Every sliding contact in a fused busway switch is a pair of these, one on each side of a fixed 6.35 mm copper bar, passing 600 A to a 6.35 mm blade or duct bar that slides in between. Measured from the root end, the fixed bar has two 5.1 mm rivet holes at (11, ±11) and may reach as far as x = 44; the moving blade is to be touched at about x = 61, where a separate steel spring presses on the finger's back with an estimated 84 N. Blades float 1.2 mm sideways and may lean a little, the tightest housing leaves room 49 mm wide and 82 mm long, the surroundings are at 40 °C, and with 18 in a plug the yearly need is 7,200.

At 7,200 a year a progressive die pays, and it pierces, slits and forms the finger in one strip. The metal is copper ETP, 2.5 mm thick and 44 mm wide. Each finger of a pair takes 300 A, and 300 / (41 x 2.5) is 2.9 A/mm². Warm copper slowly loses its spring, so the pressure comes from the steel behind it.

A 3 mm slit from x = 18 to the tip leaves two halves 20.5 mm wide, and each finds its own seat on a leaning blade.

Between root and pad the finger arches 2 mm off the fixed bar. Lying flat, it could rest on that bar's end and lose its grip on a slightly thinner blade. The pad is flat for about 9 mm. Beyond it the tip rises 4 mm, so a pair opens to 14.35 mm and catches a blade that has floated sideways. Silver goes on the pads and root, where current crosses.

CAD program (build123d, mm):

```python
"""Contact finger."""

from build123d import *

T = 1.5
FINGER_W = 44
FINGER_T = 2.5
FINGER_PAD = 61
RIVETS = [(11, -11), (11, 11)]
SLIT, SLIT_ROOT, RIVET_HOLE = 3, 18, 5.1


def folded(plane, points, lo, hi, t=T, r=None):
    """Bent sheet from lo to hi along the plane's normal. The points follow one face; the metal lies to their left."""
    near = [Vector(p) for p in points]
    left = [Vector(a.Y - b.Y, b.X - a.X).normalized() for a, b in zip(near, near[1:])]
    far = [p + (m + n) * t / (1 + m.dot(n)) for p, m, n in zip(near, left[:1] + left, left + left[-1:])]
    with BuildPart() as strip:
        with BuildSketch(plane.offset(lo)) as section:
            Polygon(*near, *far[::-1], align=None)
            for a, b, m, n in zip(near[1:], far[1:], left, left[1:]):
                inside, outside = (b, a) if m.cross(n).Z > 0 else (a, b)
                fillet(section.vertices().sort_by_distance(inside)[0], r or t)
                fillet(section.vertices().sort_by_distance(outside)[0], (r or t) + t)
        extrude(amount=hi - lo, dir=plane.z_dir)
    return strip.part


def holes(d, points, plane=Plane.XY, reach=600):
    """Holes square to the plane, as far as reach to both sides of it."""
    with Locations(plane), Locations(*points):
        Cylinder(d / 2, 2 * reach, mode=Mode.SUBTRACT)


points = [(0, 0), (19, 0), (37, 2), (FINGER_PAD - 6, 0), (FINGER_PAD + 5, 0), (76, 4)]
t = FINGER_T
r = 4

with BuildPart() as leaf:
    add(folded(Plane.XZ, points, -FINGER_W / 2, FINGER_W / 2, t, r))
    with Locations((SLIT_ROOT, 0, 0)):
        Box(100, SLIT, 30, align=(Align.MIN, Align.CENTER, Align.CENTER), mode=Mode.SUBTRACT)
    holes(RIVET_HOLE, RIVETS)

result = leaf.part
```
